- Joins a gear puller's body to one of its jaws. Links work in pairs, one on each side.
- Two 8 mm bolts, 45 mm apart. Datum: the bolt at the body.
- At the body the link lies on a flat cheek that begins 10 mm inboard of the datum; beyond that the metal rises. At the jaw it lies on a round boss.
- A nut and a 15 mm toothed washer, or a bolt's head, press on its outer face. The user swings the arm by hand and friction keeps it there.
- Tension up to 12 kN in each link.
- Handled with bare hands, in oil and damp.
- 120,000 a year.

At 120,000 a year a flat piece in pure tension belongs in a press tool. I pierce and blank it from 3.5 mm C45 strip, then harden it. Alloy steel isn't needed: beside a hole the section is (18 − 8.2) × 3.5 = 34.3 mm², so 12 kN gives 350 MPa.

The outline is a slot shape, 18 mm wide. Its 9 mm end radius stays 1 mm clear of the rise on the body. The holes are 8.2 mm, a running fit on the bolts and well over the strip's thickness, so the punches last. The 4.9 mm of metal beside each hole is also more than the thickness, which keeps the edge from bulging when pierced.

Both faces are flat, so the link fits either way round and rubs evenly on cheek and boss. Tumbling rounds the outer edges to 0.4 mm for the hands, and zinc plating keeps off rust.

The part in CadQuery (millimetres):

```python
"""Link. The origin is midway between the holes, on one face; the datum, the bolt at the body, is 22.5 mm from it along x, at either end."""

import cadquery as cq

PIVOT_HOLE = 8.2  # running fit on an M8 bolt
LINK_L, LINK_W, LINK_T = 45, 18, 3.5
LINK_EDGE = 0.4  # rounded by tumbling

result = (
    cq.Workplane("XY")
    .slot2D(LINK_L + LINK_W, LINK_W)
    .extrude(LINK_T)
    .faces("|Z")
    .edges()
    .fillet(LINK_EDGE)
    .cut(
        cq.Workplane("XY")
        .rarray(LINK_L, 1, 2, 1)
        .circle(PIVOT_HOLE / 2)
        .extrude(LINK_T)
    )
)
```
